This plate carries the sideways axis of a microplate stage in a warm, dark chamber. x runs from the instrument's centreline, y from its front, in mm.

It stands on M4 standoffs at (-200, 90), (-200, 220), (40, 60), (40, 290), 25 above the floor. On top lie two 175 mm rails along x, centred at (-112, 60) and (-112, 280), each with seven M3 screws at 25 pitch. Their carriages stop against 4 mm pins at (-187.35, 69) and (-36.65, 69). A belt idler takes M3 at (-196, 250). The motor hangs below at (-26, 250): pilot 22, M3 on a 31 square; it must slide 4.5 toward the idler and 1.5 away. Sensors take M3 at (-190.35 and -178.35, 299) and (-204.5, 289 and 301).

Light passes down at (-30, 140) to a spectrometer; M3 screws 12 before and behind clamp it. Moving weight 15 N, belt pull 22 N. Chamber wall at x -216. 400 yearly.

Both rails, the stops and the drive have to agree with each other, so they share one flat plate. It is 265 x 266 mm of 6061-T6, 5 mm thick, and ends 3 mm short of the chamber wall. With 15 N midway between standoffs 240 mm apart it sags about 0.02 mm, and an M3 thread gets ten turns.

A laser cuts the outline. All rail threads and the reamed stop-pin holes are then made in one set-up on the mill, so the two rows of threads come out parallel. The rails' own holes have play, so the second rail is still set parallel to the first before its screws are tightened.

The motor's pilot and four screws sit in slots with 6 mm of travel. Slid in, the motor lets an endless belt go on; slid out, it tensions it. An 8 mm hole passes the light. The plate is anodised black against reflections.

The model, in build123d:

```python
"""Stage plate."""

from build123d import *

UP = (0, 0, 1)
BACK = (0, 1, 0)
RIGHT = (1, 0, 0)
CLEAR = {2: 2.4, 3: 3.4, 4: 4.5, 5: 5.5}
STAGE_T = 5
RAIL_12 = (12, 8, 3.5, 25, 3)
CARRIAGE_12 = (34.7, 27, 13, 15, 20)
X_HOME, X_TRAVEL, X_RAIL_Y, X_RAIL_L = -168, 112, (60, 280), 175
Y_OUT = 55
Y_TRAVEL = 240
TENSION = (-4.5, 1.5)
X_IDLER = (-196, 250)
X_MOTOR = (-26, 250)
STAGE_X, STAGE_Y, STAGE_POSTS = (-213, 52), (44, 310), [(-200, 90), (-200, 220), (40, 60), (40, 290)]
X_TRIP = 1  # the x sensor switches when the carriage is this far off its stop pin
X_SENSOR = (X_HOME - CARRIAGE_12[0] / 2 + X_TRIP, 299)
Y_SENSOR = (-204.5, Y_OUT + Y_TRAVEL)
SENSOR_HOLES = [(-6, 0), (6, 0)]
NEMA_17 = (42.3, 20, 31, 3, 22, 5)
AXIS_X = -30
AXIS_Y = 140
COLLECTOR_HOLES = [(0, -12), (0, 12)]


def at(x, y, z, up=UP):
    """A place whose z axis points along up."""
    return Location(Plane((x, y, z), x_dir=BACK if up[0] else RIGHT, z_dir=up))


def on_z(points, z, up=UP, about=(0, 0)):
    return [at(about[0] + x, about[1] + y, z, up) for x, y in points]


def grid(dx, dy, about=(0, 0)):
    return [(about[0] + i * dx / 2, about[1] + j * dy / 2) for i in (-1, 1) for j in (-1, 1)]


def each(frames, places):
    return [frame * place for frame in frames for place in places]


def panel(x, y, mode=Mode.ADD):
    """A rectangle between two limits on each axis, in the open BuildSketch."""
    with Locations((x[0], y[0])):
        Rectangle(x[1] - x[0], y[1] - y[0], align=Align.MIN, mode=mode)


def bore(d, depth, places, sink=0):
    """Holes that run down from each place, countersunk to sink."""
    with Locations(*places):
        Cylinder(d / 2, depth, align=(Align.CENTER, Align.CENTER, Align.MAX), mode=Mode.SUBTRACT)
        if sink:
            Cone(d / 2, sink / 2, (sink - d) / 2, align=(Align.CENTER, Align.CENTER, Align.MAX), mode=Mode.SUBTRACT)


def slots(d, travel, depth, places):
    """Slots that run down from each place, along its x axis."""
    with BuildSketch(*map(Plane, places)) as cut:
        SlotCenterToCenter(travel, d)
    add(extrude(cut.sketch, -depth, mode=Mode.PRIVATE), mode=Mode.SUBTRACT)


def rail_holes(rail, length, skip=1):
    count = length // rail[3]
    return [((k - (count - 1) / 2) * rail[3], 0) for k in range(0, count, skip)]


SENSOR_SEATS = [Pos(*X_SENSOR), Pos(*Y_SENSOR) * Rot(0, 0, 90)]
X_RAILS = [Pos(X_HOME + X_TRAVEL / 2, y, 0) for y in X_RAIL_Y]
X_STOPS = [(X_HOME + X_TRAVEL / 2 + s * (X_TRAVEL + CARRIAGE_12[0] + 4) / 2, X_RAIL_Y[0] + 9) for s in (-1, 1)]


def motor_seat(place):
    middle, travel = place * Pos(sum(TENSION) / 2, 0), TENSION[1] - TENSION[0]
    slots(NEMA_17[4] + 0.5, travel, STAGE_T, [middle])
    slots(3.6, travel, STAGE_T, each([middle], on_z(grid(NEMA_17[2], NEMA_17[2]), 0)))


with BuildPart() as plate:
    with BuildSketch() as plan:
        panel(STAGE_X, STAGE_Y)
        fillet(plan.vertices(), 5)
    extrude(amount=-STAGE_T)
    motor_seat(at(*X_MOTOR, 0))
    bore(8, STAGE_T, [at(AXIS_X, AXIS_Y, 0)])
    bore(CLEAR[4], STAGE_T, on_z(STAGE_POSTS, 0))
    bore(CLEAR[3], STAGE_T, on_z(COLLECTOR_HOLES, 0, about=(AXIS_X, AXIS_Y)))
    bore(4, STAGE_T, on_z(X_STOPS, 0))
    bore(3, STAGE_T, each(X_RAILS, on_z(rail_holes(RAIL_12, X_RAIL_L), 0)) + on_z([X_IDLER], 0) + each(SENSOR_SEATS, on_z(SENSOR_HOLES, 0)))

result = plate.part
```
